A massage robot presses a soft roller on the client's back with up to 80 N. You're designing the hub inside that roller.

Silicone is moulded hot straight onto it, 48 mm long, 57 mm across in the middle and 42 mm at the ends. The silicone must be at least 4.5 mm thick everywhere. The hub turns on two sealed 8 × 16 × 5 ball bearings, glued in, with their outer faces flush with the silicone's ends. Their outer rings are 13.8 mm inside. Between them the fixed axle has a 10 mm collar that keeps the inner rings 38 mm apart and must not rub.

Massage oil and disinfectant get on it every day. 150 a year.

The load is small, 40 N a bearing, so the hub's shape follows from the silicone and the bearings. At 32 mm across it leaves 5 mm of silicone at the ends and 12.5 mm in the middle. It is 48 mm long, so the bearings sit flush in its ends.

Each end has a seat 16.04 mm wide and 5 mm deep. The 0.04 mm of play is room for the glue, and a 0.3 mm chamfer leads the bearing in. Behind the seats the bore narrows to 14 mm. That leaves a 1 mm shoulder which touches only the outer ring, and it clears the axle's collar by 2 mm all round.

Aluminium 6061 keeps its size in the hot mould, where many plastics would creep, and it doesn't rust. Chlorine bleach and strongly alkaline disinfectants do pit it where it lies bare at the ends, so the roller's instructions must call for a neutral disinfectant without chlorine. The hub is turned from bar. The two ends are alike, so it can go into the mould either way round.

Ordinary silicone doesn't bond to bare aluminium, and the plain outside has no groove to stop it from sliding along the hub. So before moulding, the outside is degreased and coated with a primer that bonds silicone to aluminium; the bearing seats stay free of it.

The model, in CadQuery:

```python
"""Roller core."""

import cadquery as cq

PLAY = 0.02
ROLLER_HALF = 24
CORE_R = 16  # this outside is degreased and primed before the silicone is moulded on
ROLLER_BEARING = (8, 16, 5)


def roller_core():
    seat, deep = ROLLER_BEARING[1] / 2 + PLAY, ROLLER_HALF - ROLLER_BEARING[2]
    half = [(CORE_R, ROLLER_HALF), (seat + 0.3, ROLLER_HALF), (seat, ROLLER_HALF - 0.3), (seat, deep), (ROLLER_BEARING[1] / 2 - 1, deep)]
    profile = [*half, *[(r, -z) for r, z in reversed(half)]]
    return cq.Workplane("XZ").polyline(profile).close().revolve(360, (0, 0), (0, 1))


result = roller_core()
```
